Part of a welded steel frame in a delivery robot: the rear upright on each side, between a lower and an upper side tube. Heights are from its lower end.

- Lower side tube, 40 × 15 mm, meets its front face from 0 to 40 mm.
- Upper side tube, 30 × 15 mm, meets it from 523 to 553 mm, where the post ends.
- Three cables of 4.5, 4 and 3 mm must rise from bottom to top, hidden and protected.
- An open plastic insert is pressed into each end after coating, and leaves 24 × 9 mm for the cables.
- The covers leave 16 mm across the robot and 34 mm along it.
- Worst load: a sideways push that would tip the loaded robot, 180 N at the top, shared by the two posts.
- The frame is powder coated after welding. 600 posts a year.

Cables have to climb inside a space only 16 mm wide, so the structure itself becomes the duct. A rectangular steel tube, 30 × 15 × 2 mm, fits the space and leaves 26 × 11 mm inside, enough for the three cables side by side.

Mild steel S235 welds readily to the side tubes. The 15 mm width matches theirs, so the faces lie flush.

For the sideways push I ignore all bracing and treat the post as a cantilever above the lower tube: 90 N × 513 mm = 46 N m. Across its thin way the tube has a section modulus of about 710 mm³, which gives 65 MPa against a yield of 235. The top would move 3.6 mm, and the rest of the frame reduces that.

The piece is sawn square to 553 mm and left without holes. The cables enter and leave at its open ends, which are deburred; the plastic inserts keep the cables off the steel edges, and their 24 mm still take the three side by side, 11.5 mm in all.

The part in build123d (millimetres):

```python
"""Frame post."""

from build123d import *

CROSS_Z = 823  # the post's top above the floor; SILL_Z is its lower end
SILL_Z = 270
TUBE_LIGHT = 30
TUBE_THIN = 15
TUBE_WALL = 2
TUBE_R = 2.5
FRAME_POST_LENGTH = CROSS_Z - SILL_Z


def tube_section(depth):
    with BuildSketch(mode=Mode.PRIVATE) as section:
        RectangleRounded(TUBE_THIN, depth, TUBE_R)
        RectangleRounded(TUBE_THIN - 2 * TUBE_WALL, depth - 2 * TUBE_WALL, TUBE_R - TUBE_WALL, mode=Mode.SUBTRACT)
    return section.face()


with BuildPart() as post:  # the cables rise inside it
    extrude(tube_section(TUBE_LIGHT), FRAME_POST_LENGTH)

result = post.part
```
